Under each arm of the spraying drone hangs a smooth metal rod, 16 mm in diameter, with the spray head at its foot. The operator folds it up by hand before transport, often in wet gloves. We want a grip on that rod.

The rod comes out of its hinge knuckle 20 mm below the pivot, and is free for 183 mm down to the spray head. The hinge's friction takes 2.3 N m to move. The grip carries no other load, but it must stay put under the hand, in sun, pesticide and wash water. It goes on before the knuckle is fitted. 1,600 a year.

A length of rubber hose is all this needs. EPDM stands sun, water and most farm chemicals, and extruded hose only has to be cut, with no mould to pay for.

The bore is 14.5 mm on a 16 mm rod, a stretch of 1.5 mm that holds the sleeve without glue. The bore of extruded hose varies by about 0.5 mm either way, which still leaves at least 1 mm of stretch; a bore of 15.6 mm could come out at 16.1 mm and slip on the rod. The outside is 21 mm, a wall of 3.25 mm, and grows to about 22 mm on the rod, which is fuller in a glove than the bare rod.

It is 78 mm long, about a hand's width, and sits right under the knuckle. At its middle the hand is 59 mm from the pivot and needs 39 N against the friction; at its lower end, 98 mm away, 23 N. The weight of the stalk adds about a quarter by the end of the fold. The rest of the rod stays bare and easy to wipe.

The model, in CadQuery:

```python
"""Stalk sleeve. A grip, stretched over the rod. It carries no load but the push of the hand.
The Z values below are heights from the axis of the arm's tube, where the pivot lies at -50. The sleeve itself is drawn with its lower end on z = 0."""

import cadquery as cq

STALK_KNUCKLE_Z = -70
STALK_SLEEVE_D, STALK_SLEEVE_Z, STALK_SLEEVE_GRIP = 21, -148, 1.5  # the bore of extruded hose varies by 0.5 either way
ROD_D = 16


def ring(outside, inside, length):
    return cq.Workplane("XY").circle(outside / 2).circle(inside / 2).extrude(length)


STALK_SLEEVE = (STALK_SLEEVE_D, ROD_D - STALK_SLEEVE_GRIP, STALK_KNUCKLE_Z - STALK_SLEEVE_Z)

result = ring(*STALK_SLEEVE)
```
